- Drives the input of a robot elbow's hollow reducer from a toothed belt, at 1:1.
- Belt: HTD 5M, 9 mm wide. The motor's pulley has 28 teeth and flanges that guide the belt.
- Datum: the end face of the reducer's input shaft, which is 34 mm across, with a 21 mm bore and six M3 threads, 5 mm deep, on a 27.5 mm circle. The shaft stands 6 mm out of the reducer's housing.
- The belt's middle runs 3 mm beyond that face. A cover leaves 21 mm of room beyond the face.
- Torque: 1.7 N m at peak, which is 76 N at the belt. Speed: up to 5,600 rpm.
- The room is sealed and gets no oil, so the teeth must resist dry wear.
- Quantity: 500 a year.

A stock pulley clamps on a shaft through a hub; this one must sit on the end of a hollow shaft and be screwed to its face. I make it from 6061-T6.

It has 28 grooves, 43.4 mm over the tips, and is 10 mm wide for the 9 mm belt. A recess 34 mm wide and 2 mm deep fits over the shaft's end and centres the pulley. It also brings the belt's middle to 3 mm beyond the face. Between recess and groove bottoms 2.5 mm of metal is left, ample for 76 N. Six M3 pass through the 8 mm web, and their heads stay inside the groove circle, clear of the belt.

There are no flanges, because the motor's pulley has them. The belt can therefore be slid on from the side.

Turning gives the blank, bore and recess. The holes are drilled, the grooves milled, and hard anodising guards the teeth against dry wear. The recess is masked for it: a coat 0.05 mm thick grows outward by half of that on each side, which would make the recess 0.05 mm too narrow for the shaft.

The part in CadQuery (millimetres):

```python
"""J3 gear pulley. Its outer face lies on z = 0, and the reducer is toward +z: the shaft's end face, the brief's datum, is at z = 8."""

import math
import cadquery as cq

X, Z = cq.Vector(1, 0, 0), cq.Vector(0, 0, 1)
LEAD_IN = 0.5
CLEARANCE = {3: 3.4, 4: 4.5, 5: 5.5, 6: 6.6, 8: 9, 10: 11}
BORE, IN_D, IN_PCD, IN_SCREW = 21, 34, 27.5, 3  # size 20
INPUT_SCREWS = 6
PILOT = 2
PITCH, LAND, GROOVE, DEPTH, TIP = 5, 0.57, 3.2, 2.2, 0.48  # HTD 5M; land counts from the pitch line; tip is a radius
GROOVE_FLARE = 6
TEETH = 28
PULLEY_W = 10

pitch_radius = TEETH * PITCH / (2 * math.pi)
tip_radius = round(pitch_radius - LAND, 2)


def pulley_blank():
    """The turned blank, with a lead-in on every edge."""
    bore, pilot, seat = BORE / 2, IN_D / 2, PULLEY_W - PILOT
    return (
        cq.Workplane("XZ")
        .polyline(
            [
                (tip_radius - LEAD_IN, 0),
                (tip_radius, LEAD_IN),
                (tip_radius, PULLEY_W - LEAD_IN),
                (tip_radius - LEAD_IN, PULLEY_W),
                (pilot + LEAD_IN, PULLEY_W),
                (pilot, PULLEY_W - LEAD_IN),
                (pilot, seat),
                (bore + LEAD_IN, seat),
                (bore, seat - LEAD_IN),
                (bore, LEAD_IN),
                (bore + LEAD_IN, 0),
            ]
        )
        .close()
        .revolve(360, (0, 0, 0), (0, 1, 0))
    )


def grooves():
    radius = GROOVE / 2
    flare = math.radians(GROOVE_FLARE)
    along = cq.Vector(math.cos(flare), math.sin(flare), 0)
    normal, root = Z.cross(along), X * (tip_radius - DEPTH + radius)
    foot = root + normal * (radius + TIP)
    tip = foot + along * (math.sqrt((tip_radius - TIP) ** 2 - foot.dot(normal) ** 2) - foot.dot(along))

    bottom, low = root - X * radius, root + normal * radius
    high, crest = tip - normal * TIP, tip + tip.normalized() * TIP
    groove = (
        cq.Workplane("XY")
        .moveTo(bottom.x, bottom.y)
        .threePointArc(root + (normal - X).normalized() * radius, low)
        .lineTo(high.x, high.y)
        .threePointArc(tip + (tip.normalized() - normal).normalized() * TIP, crest)
        .lineTo(crest.x + 1, crest.y)
        .lineTo(crest.x + 1, 0)
        .mirrorX()
        .extrude(PULLEY_W)
        .val()
    )
    return cq.Workplane("XY").polarArray(0, 0, 360, TEETH).eachpoint(lambda place: groove.moved(place))


screws = (
    cq.Workplane("XY")
    .polarArray(IN_PCD / 2, 0, 360, INPUT_SCREWS)
    .circle(CLEARANCE[IN_SCREW] / 2)
    .extrude(PULLEY_W)
)

result = pulley_blank().cut(screws).cut(grooves())
```
